The bin of a robot vacuum holds 200 g of dust in at least 0.4 litres. The user lifts it out from above and wants to see how full it is. 200,000 a year.

Datum: x forward from the wheel axle, z up from the bay's floor. The bay runs from x −90 to 8 and y ±98.6; the robot's lid is at z 56.8.

- Rear: a separate door with the filter closes the mouth at x −77.4. Its two side latches catch at x −64.5, y ±95.5, mid-height.
- Front: ribs at y ±62 press at x 5. A ledge supports the bin at z 32.5 from x 1 on, between y −55 and 16.
- Below: ahead of the inlet, brush hood and shelf fill the bay up to z 32.5.
- Inlet: a rubber bellows slides on a 45 degree face that rises forward from x −63.1 at z 0. Its opening is 70 wide and 11 high, centred at z 23.3; its lip is 88 wide and reaches about z 40 as the brush floats. Inside the bin, a rubber flap glued to the slope above the opening falls shut when the fan stops, and keeps the dust in.
- Above: the deck's edge, radius 50.5 about x 54.

Clear polycarbonate shows the dust and survives a drop better than clear styrene. The bin is injection moulded with walls of 1.7 mm. The core enters from the door's side, and also forms the inlet, where it shuts on the slope; no slide is needed.

The shape follows the bay: 189 mm wide and 56 high, with a low part at the rear that stands on the floor and a shallow part that steps over the brush. The 45 degree face carries the inlet. Over the middle 96 mm it runs on up to z 40.5, so that the bellows' lip has a smooth surface to slide on. This hollow also lifts the bin off most of the ledge: with that ledge alone, the front would rest only on its last 4.5 mm, from y −50.5 to −55, and a push on the front's middle would tip the bin. So the chassis's designer is asked for a second ledge on the bay's front wall, under the hollow's roof: from y 25 to 45 and from x −4 on, 2 mm thick, with its top at z 40.4. The roof is drawn to rest on it, and a push on the middle then falls between the two ledges. The bay doesn't have this ledge yet; until it does, the bin tips, so it must be there before the bin is made. The second one lies 5.9 mm above the brush hood and the shelf, and 19 mm ahead of the bellows' lip at its highest.

A scoop of 53 mm radius in the front lets the bin rise past the deck's edge. Two recesses beside it, 20 wide and 8 deep, take finger and thumb.

On each side a short bar, 10 mm wide, ends at x −64.5 and gives the door's latch its catch. Inside corners are rounded, so dust tips out.

CAD program (CadQuery, mm):

```python
"""Dust bin. Here z is measured from the ground, 21.5 below the bay's floor; x and y are as in the brief."""

import math
import cadquery as cq

SIDES = 1, -1
SKIN = 2.5
DRAFT = 0.6
HOOK_W = 8
RIM_Z = 80
SEAM_R = 50.5
FLOOR_Z = 19  # underside
FLOOR_TOP = FLOOR_Z + SKIN
BAY_Y = 98.6
SHELF_Z = 54
SHELF_LEDGE_X = 1
NOZZLE_X = (-40, -29)
NOZZLE_Y = 35
NOZZLE_Z = 39.5
BELLOWS_H = 7.5
BIN_X, BIN_Y, BIN_TOP, BIN_WALL, BIN_CATCH_X = (-78.4, 5), 94.5, 77.5, 1.7, -64.5
BIN_HOLLOW_Y, BIN_HOLLOW_Z = 48, 62  # the sloping face runs on up to here, for the bellows to slide on; the hollow's roof is to rest on the second ledge that the bay is asked for
DOOR_GAP = 1
FILTER_Z = (25.5, 72.5)
LIDAR = (54, 0)


def lean(height):
    """What the draft takes off one side over that height."""
    return height * math.tan(math.radians(DRAFT))


BIN_SLOPE = sum(NOZZLE_X) / 2 - NOZZLE_Z - BELLOWS_H * math.sqrt(2)  # x - z on the bin's sloping face


def oblong(x0, x1, y0, y1, r):
    return (
        cq.Sketch()
        .push([((x0 + x1) / 2, (y0 + y1) / 2)])
        .rect(abs(x1 - x0), abs(y1 - y0))
        .reset()
        .vertices()
        .fillet(r)
        .reset()
    )


def corners(body, inside=True):
    """The sharp edges of a body's inside or outside corners."""
    solid = body.solids().val()
    found = []
    for edge in body.edges().vals():
        middle = edge.positionAt(0.5)
        faces = edge.ancestors(solid, "Face").Faces()
        a, b = (face.normalAt(middle).normalized() for face in (faces[0], faces[-1]))
        # a step out of one face and into the other stays in the material only at an inside corner
        if a.cross(b).Length > 0.3 and solid.isInside(middle + (a - b) * 0.01) == inside:
            found.append(edge)
    return found


def bin_body(inset):
    """The bin's outside, or with an inset the room in it: it steps up over the brush hood."""
    slope, front = BIN_SLOPE - inset * math.sqrt(2), BIN_X[1] - inset
    knee = SHELF_Z + inset - lean(SHELF_LEDGE_X - slope - SHELF_Z)
    hollow = (
        cq.Workplane("ZY", origin=(BIN_X[1], 0, 0))
        .placeSketch(oblong(FLOOR_TOP, BIN_HOLLOW_Z + inset, -BIN_HOLLOW_Y - inset, BIN_HOLLOW_Y + inset, 2 + inset))
        .extrude(BIN_X[1] - NOZZLE_X[0], taper=DRAFT)
    )
    below_slope = (
        cq.Workplane("XZ")
        .polyline([(slope - 10, -10), (30, -10), (30, 30 - slope)])
        .close()
        .extrude(BAY_Y + 1, both=True)
    )
    step = (
        cq.Workplane("XZ")
        .polyline([(slope, 0), (20, 0), (20, knee + lean(20 - slope - knee)), (slope, knee - lean(knee))])
        .close()
        .extrude(BAY_Y, both=True)
        .union(hollow)
        .intersect(below_slope)
    )
    deck = (
        cq.Workplane("XY", origin=(0, 0, FLOOR_Z))
        .center(*LIDAR)
        .circle(SEAM_R + 2.5 + inset)
        .extrude(RIM_Z - FLOOR_Z)
    )
    body = (
        cq.Workplane("YZ", origin=(BIN_X[0] - 0.5, 0, 0))
        .placeSketch(oblong(-BIN_Y + inset, BIN_Y - inset, FLOOR_TOP + inset, BIN_TOP - inset, 4 - inset))
        .extrude(front - BIN_X[0] + 0.5, taper=DRAFT)
        .cut(step)
        .cut(deck)  # it lifts out past the deck's edge
    )
    for side in SIDES:
        grip = (
            cq.Workplane("ZY", origin=(BIN_X[1], 0, 0))
            .placeSketch(oblong(BIN_TOP - 8 - inset, BIN_TOP + 10, side * (14 - inset), side * (34 + inset), 3 + inset))
            .extrude(28 + inset, taper=DRAFT)
        )
        body = body.cut(grip)
    body = body.newObject(corners(body)).fillet(BIN_WALL / 2 + inset)
    outer = [edge for edge in corners(body, False) if edge.positionAt(0.5).x > BIN_X[0]]
    return body.newObject(outer).fillet(1.5 * BIN_WALL - inset)


def bin_inlet():
    z, half = NOZZLE_Z + BELLOWS_H / math.sqrt(2), (NOZZLE_X[1] - NOZZLE_X[0]) / 2
    return (
        cq.Workplane("YZ", origin=(BIN_SLOPE + NOZZLE_Z - 6, 0, 0))
        .placeSketch(oblong(-NOZZLE_Y, NOZZLE_Y, z - half, z + half, 2))
        .extrude(19, taper=DRAFT)
    )


def door_hooks():
    return (
        cq.Workplane("YZ", origin=(BIN_X[0] - 0.5, 0, sum(FILTER_Z) / 2))
        .pushPoints([(side * (BIN_Y + 1 + (0.05 - 2) / 2), 0) for side in SIDES])
        .rect(2.05, HOOK_W + 2)
        .extrude(BIN_CATCH_X - BIN_X[0] + 0.5, taper=DRAFT)
    )


def bin_mouth():
    """What is cut off at the door; it leans as the bay's wall does, so that the seal is pressed evenly."""
    z = sum(FILTER_Z) / 2
    return (
        cq.Workplane("YZ", origin=(BIN_X[0] + DOOR_GAP, 0, z))
        .rect(250, 100)
        .extrude(-10)
        .rotate((BIN_X[0], 0, z), (BIN_X[0], 1, z), -DRAFT)
    )


box = (
    bin_body(0)
    .union(door_hooks())
    .cut(bin_mouth())
    .cut(bin_body(BIN_WALL))
    .cut(bin_inlet())
)

result = box
```
